This part stays on a robot's wrist and receives a quick-change gripper. Datum: the tool axis, with z = 0 at the gripper flange's seat and the robot above.

- Robot: M6 screws on 50 and 40 mm circles and M5 on 31.5 mm, all at 45° to x. Heads are up to 10 mm across and 6 mm high, on 1.6 mm washers, and go in from below.
- Robot pins, standing out 1.8 mm: 6 mm at y = 25, 6 mm at y = -20, 5 mm at y = 15.75.
- Gripper: flange 36.96 mm across; stud 17.96 mm across and 8.7 mm high, topped by a screw head 9.5 by 2.75 mm.
- A 3 by 14 mm pin, fixed here at y = -15, stands 7 mm below the seat.
- An M8 side screw with a 5.96 mm shank comes in from the +x side at z = 5. It draws the stud up with 1000 N and is undone at each tool change.
- A centring boss on top: 9.96 mm pilot, 2 mm long, with a 7.5 mm through hole that the top 0.45 mm of the gripper's screw head enters, and two M2.5 screws at x = ±7.5, reaching 3.7 mm in.
- Bending at the seat: 8.8 N m.
- 200 a year.

The bores that locate the gripper must share one axis, so the disc is turned, with recess, socket and pilot hole in one chucking. The bolt pattern and the side hole are milled afterwards. I choose 7075-T6, whose harder thread suits a screw that is undone at every change.

The disc is 65 mm across and 16 mm thick. A 3 mm recess takes the flange, and the socket leaves 0.3 mm over the stud. Three bolt circles at the same angles run together, so four slots, 11 mm wide and 11 mm deep, hold the heads. They leave a 5 mm floor. Head and washer take 7.6 mm, which keeps them 0.4 mm clear of the seated flange.

The M8 thread runs 13 mm in from the rim. Beyond it a 6 mm guide continues to the socket and supports the screw's shank close to the stud, where the side load acts. The pin's hole is 0.03 mm under size for a press fit.

CAD program (build123d, mm):

```python
"""Robot disc. Here z = 0 is the disc's lower face, 3 mm below the flange's seat; the robot is above."""

from build123d import *

UP = (Align.CENTER, Align.CENTER, Align.MIN)
DOWN = (Align.CENTER, Align.CENTER, Align.MAX)
EDGE = 0.3  # broken edges
LEAD_IN = 0.5
CLEAR = {2.5: 2.9, 3: 3.4, 4: 4.5, 5: 5.5, 6: 6.6}  # clearance holes
FLANGE_D, FLANGE_T = 37, 5
PIN_D, PIN_L, PIN_R, PIN_PROUD = 3, 14, 15, 2  # the pin stands in the disc and passes through the flange's only hole, so the tool seats one way only
DISC_D = 65
DISC_T = 16
WRIST_BOLTS = ((50, 6), (40, 6), (31.5, 5))  # bolt circle, screw
WRIST_PINS, WRIST_PIN_DEPTH = ((25, 6), (-20, 6), (15.75, 5)), 2
HEAD_SLOT_W, HEAD_SLOT_DEPTH = 11, 11  # the heads clear the flange on all three bolt circles
RECESS_DEPTH, SOCKET_DEPTH = 3, 12
BOSS_PILOT_D = 10
BOSS_SCREW = 2.5
BOSS_SCREW_X = 7.5
STUD_D = 18
SIDE_SCREW = 8
SIDE_SCREW_Z = 8
SIDE_SINK_D = 9
SIDE_GUIDE_D = 6
SIDE_TAP_DEPTH, SIDE_CORE_D, SIDE_CORE_DEPTH = 13, 6.8, 15
PIN_PRESS = 0.03
PIN_DRILL_D = 2.8
PIN_IN = PIN_L - FLANGE_T - PIN_PROUD


def level(part, z):
    """The flat faces at that height."""
    return part.faces().filter_by(Plane.XY).filter_by(lambda face: abs(face.center().Z - z) < 1e-4)


with BuildPart() as disc:
    Cylinder(DISC_D / 2, DISC_T, align=UP)
    for d, depth in ((FLANGE_D, RECESS_DEPTH), (STUD_D, SOCKET_DEPTH), (BOSS_PILOT_D, DISC_T)):
        Cylinder(d / 2, depth, align=UP, mode=Mode.SUBTRACT)
    chamfer([*level(disc, 0).edges(), *level(disc, DISC_T).edges(), *level(disc, RECESS_DEPTH)[0].inner_wires()[0].edges()], LEAD_IN)
    outer, inner = WRIST_BOLTS[0][0] / 2, WRIST_BOLTS[-1][0] / 2
    with BuildSketch():
        with PolarLocations((outer + inner) / 2, 4, start_angle=45):
            SlotCenterToCenter(outer - inner, HEAD_SLOT_W)
    extrude(amount=HEAD_SLOT_DEPTH, mode=Mode.SUBTRACT)
    with Locations((0, 0, DISC_T)):
        for circle, screw in WRIST_BOLTS:
            with PolarLocations(circle / 2, 4, start_angle=45):
                Hole(CLEAR[screw] / 2)
        for y, d in WRIST_PINS:
            with Locations((0, y)):
                Hole(d / 2, WRIST_PIN_DEPTH)
                Cone(d / 2, d / 2 + EDGE, EDGE, align=DOWN, mode=Mode.SUBTRACT)
        with Locations((-BOSS_SCREW_X, 0), (BOSS_SCREW_X, 0)):
            Hole(BOSS_SCREW / 2, DISC_T - SOCKET_DEPTH)
    with Locations(Plane((0, -PIN_R, RECESS_DEPTH), z_dir=(0, 0, -1))):
        CounterSinkHole((PIN_D - PIN_PRESS) / 2, PIN_D / 2 + EDGE, PIN_IN, 90)
        Hole(PIN_DRILL_D / 2, PIN_IN + 1)
    with Locations(Plane((DISC_D / 2, 0, SIDE_SCREW_Z), z_dir=(1, 0, 0))):
        CounterSinkHole(SIDE_SCREW / 2, SIDE_SINK_D / 2, SIDE_TAP_DEPTH, 90)
        Hole(SIDE_CORE_D / 2, SIDE_CORE_DEPTH)
        with Locations((0, 0, -SIDE_CORE_DEPTH)):
            CounterSinkHole(SIDE_GUIDE_D / 2, SIDE_CORE_D / 2, DISC_D / 2 - SIDE_CORE_DEPTH, 118)

result = disc.part
```
